Each side of a welding robot's wrist fork has a pocket, one of them with a running belt, closed by a thin flat cover. Grinding dust must stay out. Positions are from the centre of the pocket's front round end, forward and up.

- The pocket is 200 mm long and 66 mm high with fully round ends, in a machined aluminium rim.
- The cover is 3 mm aluminium, 218 x 84 mm, round-ended about the same centres.
- Only three M4 screws hold it: at 37.5, 0 and at -140.5, ±36.9.
- When tightened, the cover stands 1 mm off the rim.
- Nothing may reach into the pocket.
- Covers come off for service and go back with the same seal.
- Two per robot, 800 a year.

Three screws on a seal line of about 500 mm leave up to 200 mm between them. Solid rubber would push the thin cover out between the screws, so the seal has to be soft. I choose closed-cell foam, 1.5 mm thick. The 1 mm gap squeezes it by a third, which closes small unevenness with little force and lets it recover.

Its outer edge follows the cover, 218 x 84 mm, and its window follows the pocket, 200 x 66 mm. That leaves an even band 9 mm wide, with nothing over the belt. The three 6 mm holes lie in the middle of the band, with 1.5 mm of foam on either side, so the seal runs on past each screw.

Rim and cover are both flat, so the foam alone would not hold the 1 mm gap. An M4 screw turned to only 0.5 N m pulls with about 600 N, which would crush the foam round it far beyond a third, and it would not recover for the next service. So each hole takes a steel ring round the screw, 6 mm outside, 4.3 mm inside and 1 mm thick, which carries the pull from cover to rim. A 4.5 mm hole would clear the screw but leave no room for the ring. The rings are separate parts, and I ask the fork's designer to add six per robot, 2,400 a year, to the parts list.

A steel-rule die cuts outline, window and holes in one stroke. The shape is symmetrical about its long axis, so one die serves both sides of the fork.

CAD program (OpenSCAD, mm):

```openscad
// Side gasket. x points forward and z up; the centre of the pocket's front round end is at x = 2, not at the origin.

$fn = 180;

CHEEK_X = [-132, 2];  // centres of the cheeks' round ends
SIDE_COVER = 42;
BELT_ROOM = 33;
SIDE_COVER_HOLES = [[CHEEK_X[0], 100], [CHEEK_X[0], -100], [CHEEK_X[1], 0]];  // centre, angle
SIDE_COVER_HOLES_R = 37.5;

GASKET_T = 1.5;
SPACER_D = 6;  // steel ring round each screw, 1 mm thick, that holds the gap between rim and cover

module cheek(half) {
    hull()
        for (x = CHEEK_X)
            translate([x, 0])
                circle(r = half);
}

translate([0, GASKET_T, 0])
    rotate([90, 0, 0])
        linear_extrude(height = GASKET_T)
            difference() {
                cheek(SIDE_COVER);
                cheek(BELT_ROOM);
                for (hole = SIDE_COVER_HOLES)
                    translate([hole[0], 0])
                        rotate(hole[1])
                            translate([SIDE_COVER_HOLES_R, 0])
                                circle(d = SPACER_D);
            }
```
